- Job: take a servo motor's torque into the input sleeve of a robot joint's reducer.
- Datum: the motor's flange face; distances run along its shaft.
- Motor shaft: 35 mm across, ending at 55 mm, with a 10 × 8 key from 10 to 46 mm and an M8 thread in its end. A 40 mm shoulder ends at 4 mm.
- Reducer's input sleeve: it stands from 113 to 152 mm and turns with this part. Its splined bore takes 17 involute teeth of module 2, 20°.
- Oil seal 60 × 80 × 8 between 7 and 15 mm, running on this part. The motor is withdrawn through it with this part attached.
- Torque 28 N m continuous, 70 N m peak, both ways; up to 3,700 rpm.
- Grease on the gear side, none may reach the motor.
- 2,000 a year.

The piece is a long sleeve with a small gear at its tip. The motor shaft ends at 55 mm and the reducer's sleeve begins at 113, so the gear can't sit on the shaft itself. A 35 mm bore takes shaft and key, and its floor rests on the shaft's end. An M8 bolt through a 9 mm hole draws it tight.

The seal runs on a 60 mm land at up to 11.6 m/s, so that land is hardened and ground. The rest is 38 mm across, the tip diameter of the teeth, and passes back through the seal without touching its lip. As the motor is put in, the lip has to climb the land's front edge, at 66 mm. With a plain 0.5 mm break that edge would still measure 59 mm at its tip and could cut or fold the lip, and grease would reach the motor. So it is a smooth cone of 22° to the axis, 5 mm long, from 60 down to 56 mm.

The teeth are 34 mm long. At peak they carry 70 / 0.017 = 4.1 kN, about 200 MPa at the root if one tooth took it all. Case-hardened 16MnCr5 bears that with ease. An 18 mm groove, turned to the root diameter of 29, lets the hob run out. It is the thinnest place, at 15 MPa in torsion.

The model, in CadQuery:

```python
"""Arm input gear."""

import math
import cadquery as cq

EDGE_BREAK = 0.5
KEYS = {35: (10, 8, 5, 3.3)}  # DIN 6885 sections: width, height, depth in shaft, in hub
INPUT_MODULE = 2
INPUT_TEETH = 17


def polar(r, angle):
    return r * math.cos(angle), r * math.sin(angle)


def half_gap(module, count, r, backlash):
    """Half the angle of a tooth gap at radius r, in radians."""
    pressure = math.radians(20)
    slope = math.acos(min(module * count / 2 * math.cos(pressure) / r, 1))
    return (math.pi / 2 + backlash / module) / count + math.tan(slope) - slope - math.tan(pressure) + pressure


def flank(m, count, backlash=0.1):
    """One flank as (radius, angle): the root fillet that the hob's rounded corner leaves, and the involute."""
    pitch_r, corner, pressure = m * count / 2, 0.38 * m, math.radians(20)
    deep = 1.25 * m - corner
    aside = math.pi * m / 4 + backlash / 2 - deep * math.tan(pressure) - corner / math.cos(pressure)
    root = []
    for lean in map(math.radians, (0, 25, 45, 62)):
        roll = deep * math.tan(lean)
        u, v = pitch_r - deep - corner * math.cos(lean), roll + corner * math.sin(lean)
        root.append((math.hypot(u, v), math.atan2(v, u) + (aside - roll) / pitch_r))
    low, high = root[-1][0], pitch_r + 1.1 * m
    return root + [(r, half_gap(m, count, r, backlash)) for r in (low + (high - low) * k / 4 for k in (1, 2, 3, 4))]


START, SHOULDER, END = 6, 66, 150
TEETH_START = 116
COLLAR_R = 60 / 2
TIP_R = INPUT_MODULE * (INPUT_TEETH + 2) / 2
GROOVE_R = 29 / 2
BORE_R = 9 / 2
MAIN_SHAFT = 35
MAIN_SHAFT_END = 55
MAIN_KEYWAY = (6, MAIN_SHAFT_END - 5)
CHIP_ROOM_R = 43 / 2
SEAL_CONE = 5  # a cone of 22 degrees, over which a seal's lip climbs

outside = [
    (COLLAR_R - EDGE_BREAK, START),
    (COLLAR_R, START + EDGE_BREAK),
    (COLLAR_R, SHOULDER - SEAL_CONE),
    (COLLAR_R - 0.4 * SEAL_CONE, SHOULDER),
    (TIP_R, SHOULDER),
    (TIP_R, 98),
    (GROOVE_R, 98),
    (GROOVE_R, TEETH_START),
    (TIP_R, TEETH_START),
    (TIP_R, END - EDGE_BREAK),
    (TIP_R - EDGE_BREAK, END),
]
inside = [
    (MAIN_SHAFT / 2 + EDGE_BREAK, START),
    (MAIN_SHAFT / 2, START + EDGE_BREAK),
    (MAIN_SHAFT / 2, MAIN_KEYWAY[1]),
    (CHIP_ROOM_R, MAIN_KEYWAY[1]),
    (CHIP_ROOM_R, MAIN_SHAFT_END),
    (BORE_R, MAIN_SHAFT_END),
    (BORE_R, END),
]
gear = cq.Workplane("XZ").polyline(outside + inside[::-1]).close().revolve(360, (0, 0), (0, 1))

# keyway
width, _, _, depth = KEYS[MAIN_SHAFT]
keyway = cq.Workplane("XY", origin=(0, 0, MAIN_KEYWAY[0])).box(
    MAIN_SHAFT / 2 + depth, width, MAIN_KEYWAY[1] - MAIN_KEYWAY[0], centered=(False, True, False)
)
gear = gear.cut(keyway)

# involute teeth of 20 degrees about z, with a gap on +x
points = [polar(r, a) for r, a in flank(INPUT_MODULE, INPUT_TEETH)]
u, v = points[-1]
gap = (
    cq.Workplane("XY", origin=(0, 0, TEETH_START))
    .spline(points)
    .lineTo(u + INPUT_MODULE, 0)
    .lineTo(u, -v)
    .spline([(x, -y) for x, y in reversed(points)])
    .close()
    .extrude(END - TEETH_START)
)
gaps = (
    cq.Workplane("XY")
    .polarArray(0, 0, 360, INPUT_TEETH)
    .eachpoint(lambda loc: gap.val().moved(loc))
)

result = gear.cut(gaps, clean=False)
```
